- Removable floor of a balance's weighing chamber: catches spills and lifts out by hand, without tools.
- Datum: the pan's axis; x to the right, y rearward; mm.
- Lies in a recess 173.6 (x) by 163 (y), centred on the datum.
- A fixed collar, 15.2 across at its foot, stands up through it on the axis.
- The pan, 84 across, hides whatever is beneath. Under overload a ring of 65.4 inside and 68 outside diameter lands on the plate with 50 N.
- The deck below has a fingertip pocket, x ±16, y -36 to -17, 8 deep.
- A light spring at (-42, -18) presses from below and must earth it.
- Chemicals, alcohol; 3,000 a year.

The plate has to conduct, resist chemicals and take a blow from the ring, so it is 304 stainless sheet, laser-cut and polished. At 0.8 mm it also bridges the finger pocket, where the deck doesn't support it.

It measures 173 × 162.4 mm, 0.3 mm clear of the recess on every side. The 18 mm centre hole clears the collar by 1.4 mm all round.

To lift it, a finger goes through a 26 × 15 mm slot centred 24.5 mm in front of the axis and hooks under the edge above the pocket. A second slot behind makes the plate symmetrical, so it can't be put back the wrong way round. Both slots stay within 32.6 mm of the axis. They are therefore hidden by the pan and end just inside the landing ring, which meets sheet all round.

The model, in FreeCAD:

```python
"""Floor plate. It fits either way round."""

import FreeCAD as App
import Part
from FreeCAD import Vector

PLATE, PLATE_T = (173, 162.4), 0.8
FINGER_HOLE = (26, 15)
FINGER_Y = 24.5
COLLAR_D = 15


def plate(width, depth, thickness, radius, holes=(), d=3.2):
    body = Part.makeBox(width, depth, thickness, Vector(-width / 2, -depth / 2, 0))
    corners = [
        e for e in body.Edges
        if abs(e.Vertexes[0].Z - e.Vertexes[1].Z) > thickness / 2
    ]
    body = body.makeFillet(radius, corners)
    for x, y in holes:
        body = body.cut(Part.makeCylinder(d / 2, thickness + 2, Vector(x, y, -1)))
    return body


def slot(length, width, thickness, y):
    r = width / 2
    s = length / 2 - r
    outline = Part.Wire([
        Part.LineSegment(Vector(-s, y - r, 0), Vector(s, y - r, 0)).toShape(),
        Part.Arc(Vector(s, y - r, 0), Vector(s + r, y, 0), Vector(s, y + r, 0)).toShape(),
        Part.LineSegment(Vector(s, y + r, 0), Vector(-s, y + r, 0)).toShape(),
        Part.Arc(Vector(-s, y + r, 0), Vector(-s - r, y, 0), Vector(-s, y - r, 0)).toShape(),
    ])
    return Part.Face(outline).extrude(Vector(0, 0, thickness))


finger_holes = [slot(*FINGER_HOLE, PLATE_T, y) for y in (-FINGER_Y, FINGER_Y)]

result = plate(*PLATE, PLATE_T, 1, [(0, 0)], COLLAR_D + 3).cut(finger_holes)
Part.show(result)
```
